We need the top frame of a robot's watertight aluminium tub. It carries the deck's seal and ties the frame's feet to the walls. Datum: middle of its top face, x right, y forward.

The walls leave 314 × 464 mm. Four feet with 15 mm spigots come up at (±145, ±220); each may bring 10 N m of bending. The deck is in two sheets that meet at y 150. Its M4 screws stand at x ±148 for y 139, 36, −67 and −170; x ±50 at y 139; x ±46 and ±138 at y 161; x 0 and ±95 at y ±223. No screw may open a leak.

Leads leave through M12 glands at (135, −191) and (−137, 192) and an M16 one at (−135, −191). A plate reaching x ±137, y −211 to 126, but only x ±97 behind y −150, must go in from above. Damp, ammonia. 20 a year.

The frame has to weld to an aluminium tub, so it is 5052 sheet, 3 mm thick, laser-cut flat. Along the walls it is 18 mm wide, with the screws on its centre line, 9 mm from each edge.

The main opening is 278 mm wide and runs from y −214 to 129, which passes the plate with 2 mm at each side and 3 mm at each end. Behind y −164 it narrows to 214 mm, which leaves solid corners for feet and glands. Under the deck's joint lies a bar 42 mm wide, so foam seals 21 mm to each side of it. A smaller opening ahead of the bar gives access to the front wall.

Twenty 5.4 mm holes take blind clinch nuts, closed at the end so no water follows a thread. They are drilled. The feet get 15.2 mm holes, the glands 12.3 and 16.3 mm.

The part in FreeCAD (millimetres):

```python
"""Tub rim; origin in the middle of its underside, so the brief's datum, the top face, lies at z = 3."""

import FreeCAD as App
import Part
from FreeCAD import Vector

CLINCH_HOLE = {3: 4.2, 4: 5.4, 5: 6.4}  # self-clinching nuts
GLAND_HOLE = 12.3  # M12 x 1.5 glands and vents
SPLIT_HOLE = 16.3  # M16 x 1.5 split glands; a six-pole plug passes it
TUB_W = 320
TUB_L = 470
TUB_T = 3
TUB_X = TUB_W / 2
TUB_Y = TUB_L / 2
RIM_LAND = 18  # width of the tub's sealing rim
NOTCH_X, NOTCH_Y, NOTCH_LAND = 121, 178, 14
LID_SEAM = 150
SEAM_ROW = 11
OPENING_FRONT = LID_SEAM - TUB_T - RIM_LAND  # the rim has a bar under the seam
END_SCREWS, END_SCREW_Y = (-95, 0, 95), 223
LID_SCREWS = [(s * 148, LID_SEAM - SEAM_ROW - 103 * k) for s in (1, -1) for k in range(4)] + [(x, -END_SCREW_Y) for x in END_SCREWS]
HAND_SCREWS = [(s * 50, LID_SEAM - SEAM_ROW) for s in (1, -1)]  # under a housing that keeps a long driver out, so knurled to turn by hand
STRIP_SCREWS = [(92 * k - 138, LID_SEAM + SEAM_ROW) for k in range(4)] + [(x, END_SCREW_Y) for x in END_SCREWS]
DECK_SCREWS = LID_SCREWS + HAND_SCREWS + STRIP_SCREWS
TRUNK_X, TRUNK_Y, MAIN_AT = 135, -191, (-137, 192)  # glands under the rim, with 20 mm or more round each axis for a spanner
POST_X = 145
POST_Y = 220
FOOT_SPIGOT = 15
UP = Vector(0, 0, 1)
SIDES = (1, -1)


def block(x, y, z):
    """A box between two values of x, of y and of z."""
    return Part.makeBox(abs(x[1] - x[0]), abs(y[1] - y[0]), abs(z[1] - z[0]), Vector(min(x), min(y), min(z)))


def both(size):
    return (-size / 2, size / 2)


def holes(places, d, depth):
    """Flat-bottomed holes that sink from the places."""
    return [Part.makeCylinder(d / 2, depth, Vector(x, y, z - depth)) for x, y, z in places]


def level(points, z):
    return [(x, y, z) for x, y in points]


def mirrored(points):
    """A half outline on +x, closed by its mirror image."""
    return points + [(-x, y) for x, y in reversed(points)]


POSTS = [(s * POST_X, y) for y in (-POST_Y, POST_Y) for s in SIDES]


def openings(depth):
    """The large opening over battery, fuse and boards, and the small one over a cable gland in the front wall."""
    x, y, step, shoulder = TUB_X - TUB_T - RIM_LAND, TUB_Y - TUB_T - RIM_LAND, NOTCH_X - NOTCH_LAND, NOTCH_LAND - NOTCH_Y
    cutters = []
    for half in ([(step, -y), (step, shoulder), (x, shoulder), (x, OPENING_FRONT)], [(step, 2 * LID_SEAM - OPENING_FRONT), (step, y)]):
        points = [Vector(px, py, 0) for px, py in mirrored(half)]
        prism = Part.Face(Part.makePolygon(points + points[:1])).extrude(UP * depth)
        corners = [e for e in prism.Edges if abs(e.Vertexes[0].Z - e.Vertexes[-1].Z) > depth / 2]
        cutters.append(prism.makeFillet(10, corners))
    return cutters


part = block(both(TUB_W - 2 * TUB_T), both(TUB_L - 2 * TUB_T), (0, TUB_T))
cutters = openings(TUB_T)
cutters += holes(level(POSTS, TUB_T), FOOT_SPIGOT + 0.2, TUB_T)
cutters += holes(level(DECK_SCREWS, TUB_T), CLINCH_HOLE[4], TUB_T)
cutters += holes([(TRUNK_X, TRUNK_Y, TUB_T), (*MAIN_AT, TUB_T)], GLAND_HOLE, TUB_T)
cutters += holes([(-TRUNK_X, TRUNK_Y, TUB_T)], SPLIT_HOLE, TUB_T)

result = part.cut(cutters)
Part.show(result)
```
